An engine radiator that weighs about 45 kg with its shroud, guards and coolant stands on two supports in a 3 mm steel drip tray, and each support carries a pad whose underside lies 285 mm above the tray's floor. Two M8 bolts pass the pad 80 mm apart, fore and aft; from the midpoint between them the pad reaches 60 mm inboard, 19 outboard and 68 to each end, and a spanner must reach the nuts beneath it from the set's side. Jolts of 3 g put 660 N on each support, oil and coolant may lie in the tray, and the yearly need is 600.

Strength is no issue here: 660 N on a section of about 600 mm² is about 1 MPa. What matters is a broad footing, access to the nuts and a surface that can be coated all over.

I use a short channel, 118 wide fore and aft and 45 deep, with its open side facing outboard. The nuts hang inside it with 7.5 mm to the nearer flange and 21.5 to the web, and a spanner comes in from the side. A closed tube would hide them, and powder would hardly reach its inside.

The channel is smaller than the pad on every side, which leaves a ledge for the weld. It is cut and folded from 3 mm S235, the tray's own gauge, so the weld at the foot joins equal thicknesses. Both ends are square, and the leg is powder coated after welding.

The part in CadQuery (millimetres):

```python
"""Radiator leg, from the midpoint between the bolts at the top of the pad: y outboard, z up, the tray's floor at z = -291."""

import cadquery as cq

TANK_T = 3
FORK_H = 90
CRANK_Z = 525
FAN_Z = 242
RADIATOR_Z = CRANK_Z + FAN_Z
RADIATOR_FOOT_Z = -383
RADIATOR_PAD_T = 6


def channel(thickness, width, depth, base, start, end):
    """A U on y = base, outside sizes, from z = start to z = end."""
    inside = thickness
    outer = (
        cq.Workplane("XY", origin=(0, base, start))
        .box(width, depth, end - start, centered=(True, False, False))
        .edges("|Z and <Y")
        .fillet(inside + thickness)
    )
    inner = (
        cq.Workplane("XY", origin=(0, base + thickness, start))
        .box(width - 2 * thickness, depth - thickness, end - start, centered=(True, False, False))
        .edges("|Z and <Y")
        .fillet(inside)
    )
    return outer.cut(inner)


result = channel(TANK_T, 118, 45, -33, FORK_H + TANK_T - RADIATOR_Z - RADIATOR_FOOT_Z, -RADIATOR_PAD_T)
```
